This plate closes the top of a quadcopter's body and carries the strapped-on battery and load, which press on it with about 60 N at full thrust. Measured back from the front pair of M3 screws, the four pairs lie at 0, 49.5, 110.5 and 168.5 mm, each 26 mm apart across. An XT60 panel plug, 15.5 x 8.1 mm with M2.5 ears 20.8 mm apart, comes up at 178 mm. A USB-C socket, 9 x 3.2 mm with M2 screws 15.2 mm apart, comes up at 22 mm. Two 20 mm straps pass round the plate near 80 and 140 mm. Side panels leave 35 mm of width, and the room runs from 4.1 mm ahead of the first screws to 187.2 mm behind them; over the last 9 mm the tail cowl narrows it evenly to 15.2 mm. The battery needs a top free of screw heads. We build 1,500 a year.

The battery lies on top, so every screw is countersunk. An M3 countersink is 1.76 mm deep, which makes 2 mm the sensible thickness. I rout the plate from 6061-T6 sheet, 34.6 mm wide and 191 mm long, and anodise it.

The straps sit in edge recesses 1.5 mm deep and 39 mm long, placed between the screw pairs so that they don't cut into the countersinks. Four pockets, 1 mm deep, run along the middle and save nearly 4 g.

The weakest section is across the front pockets and recesses. With 60 N at the middle of the 61 mm span, the moment is 60 × 61 / 4 = 915 N mm and the stress about 70 MPa, well under the alloy's yield of some 275 MPa. Pockets and countersinks all face up, so the router reaches everything from one side.

CAD program (CadQuery, mm):

```python
"""Top plate. The nose points to -y, y = 0 lies 102.5 mm behind the front M3 screws, and z = 0 is the underside."""

import math
import cadquery as cq

PLATE_T = 2
BODY_X = 17.3
POST_X, CAGE_Y, STACK_Y, REAR_POST_Y = 13, -102.5, -22.5, 66
STACK_PITCH = 30.5
POST_YS = (STACK_Y - STACK_PITCH, STACK_Y + STACK_PITCH, REAR_POST_Y)
M2_HOLE = 2.2
M25_HOLE = 2.7
M3_HOLE = 3.2
SINK_RATIO = 2.24  # ISO 10642 head to thread
NOSE_Y = -106.5
NOSE_NOTCH = [(10.3, NOSE_Y, 1), (5, -95.5, 2)]
STRAP_YS, STRAP_SLOT_L, STRAP_X = (-22.5, 37.5), 39, 15.8
TOP_TAIL = [(BODY_X, 75.5, 3), (7.5, 84.5, 3)]
FLUTE = [(0.6, 0, 1.3), (3.5, 0, 1.3), (8, 5, 1.3)]  # one end of a lightening pocket
FLUTE_SPANS, FLUTE_DEPTH = ((-63, -4), (20, 63)), 1
PLUG_Y, PLUG_EAR_X, PLUG_W, PLUG_D, PLUG_HEAD_D = 75.5, 10.4, 15.5, 8.1, 4.7  # XT60E-M panel plug, with its ISO 14581 screws
USB_Y, USB_EAR_X, USB_W, USB_D = -80.5, 7.6, 9, 3.2  # USB-C socket
SIDES = (1, -1)


def rounded(points, z=0):
    """A closed outline at height z through corners (x, y, radius)."""
    corners = []
    for before, (x, y, r), after in zip([points[-1], *points], points, [*points[1:], points[0]]):
        p = cq.Vector(x, y)
        a, b = (cq.Vector(*before[:2]) - p).normalized(), (cq.Vector(*after[:2]) - p).normalized()
        half = a.getAngle(b) / 2
        corners.append((p + a * (r / math.tan(half)), p + (a + b).normalized() * (r / math.sin(half) - r), p + b * (r / math.tan(half))))
    first = corners[0][-1]
    outline = cq.Workplane("XY", origin=(0, 0, z)).moveTo(first.x, first.y)
    for start, middle, end in [*corners[1:], corners[0]]:
        outline = outline.lineTo(start.x, start.y).threePointArc((middle.x, middle.y), (end.x, end.y))
    return outline.close()


def both_sides(half):
    """An outline from its half at +x."""
    return [*half, *[(-x, y, r) for x, y, r in reversed(half)]]


def pairs(x, *ys):
    return [(side * x, y) for y in ys for side in SIDES]


def flutes():
    return [
        rounded([*[(side * x, start + y, r) for x, y, r in FLUTE], *[(side * x, end - y, r) for x, y, r in reversed(FLUTE)]], PLATE_T)
        for start, end in FLUTE_SPANS
        for side in SIDES
    ]


def top_screws():
    """Head, hole and places."""
    return [(3 * SINK_RATIO, M3_HOLE, pairs(POST_X, CAGE_Y, *POST_YS)), (PLUG_HEAD_D, M25_HOLE, pairs(PLUG_EAR_X, PLUG_Y)), (2 * SINK_RATIO, M2_HOLE, pairs(USB_EAR_X, USB_Y))]


straps = [corner for y in STRAP_YS for corner in ((BODY_X, y - STRAP_SLOT_L / 2, 1), (STRAP_X, y - STRAP_SLOT_L / 2 + 2, 2), (STRAP_X, y + STRAP_SLOT_L / 2 - 2, 2), (BODY_X, y + STRAP_SLOT_L / 2, 1))]
plate = rounded(both_sides([*NOSE_NOTCH[::-1], (BODY_X, NOSE_Y, 1), *straps, *TOP_TAIL])).extrude(PLATE_T)

plug = (
    cq.Workplane("XY", origin=(0, PLUG_Y, 0))
    .box(PLUG_W + 0.3, PLUG_D + 0.3, PLATE_T, centered=(True, True, False))
    .edges("|Z")
    .fillet(1.5)
)
usb = cq.Workplane("XY", origin=(0, USB_Y, 0)).slot2D(USB_W + 0.3, USB_D + 0.3).extrude(PLATE_T)
plate = plate.cut(plug).cut(usb)

for flute in flutes():
    plate = plate.cut(flute.extrude(-FLUTE_DEPTH))

for head, hole, places in top_screws():
    plate = plate.faces(">Z").workplane(origin=(0, 0, PLATE_T)).pushPoints(places).cskHole(hole, head, 90)

result = plate
```
